In a delivery robot's welded frame, two upright steel plates, 4 mm thick with inner faces 54 mm apart, hold the pivot pin of a wheel rocker. They need a cross-piece at the rear edge of their upper part that keeps them square and supports a roof rail, 25 mm wide, whose underside lies 193 mm above the base plate. The rocker passes beneath: its top lies 6 mm above the base plate there and rises 3 mm more in use. The pivot pushes up with as much as 800 N per pair of plates. The frame is built indoors in a weld jig, 300 robots a year with two such places each, so 600 pieces.

The piece has to space two plates, stiffen them and reach the rail, so a flat plate set across them does it all. I laser-cut it from 4 mm S235, which welds well to plates of the same thickness. Even if all 800 N went through its 54 × 4 mm section, the stress would be under 4 MPa; the thickness serves welding and squareness.

It is 54 mm wide and runs from 24 to 193 mm above the base plate. The open arch below leaves 15 mm over the rocker at its highest. Two tenons on each side, 12 mm high, reach 3.5 mm into notches that the side plates get for them. They set height and squareness without a fixture, and end 0.5 mm below the outer faces, where a weld can cover them.

The model, in CadQuery:

```python
"""Hanger web. It joins a pair of hangers over the rocker, and carries the rail."""

import cadquery as cq

PLATE = 3
HEAVY = 4
TENON = 12
TENON_H = 3.5
BODY_TOP = 368
BASE_Z = 128
BASE_TOP, FRAME_Z = BASE_Z + HEAVY, BODY_TOP - PLATE
RAIL_H = 40
POST_H = FRAME_Z - RAIL_H - BASE_TOP
HANGER_W = 62
WEB_TENONS_Z = (100, 170)
HANGER_ARCH = 24


def block(size, at=(0, 0, 0)):
    """A box that stands on the given point."""
    return cq.Workplane("XY", origin=at).box(*size, centered=(True, True, False))


width = HANGER_W - 2 * HEAVY
part = block((width, HEAVY, POST_H - HANGER_ARCH), (0, -HEAVY / 2, HANGER_ARCH))
for z in WEB_TENONS_Z:
    part = part.union(block((width + 2 * TENON_H, HEAVY, TENON), (0, -HEAVY / 2, z)))

result = part
```
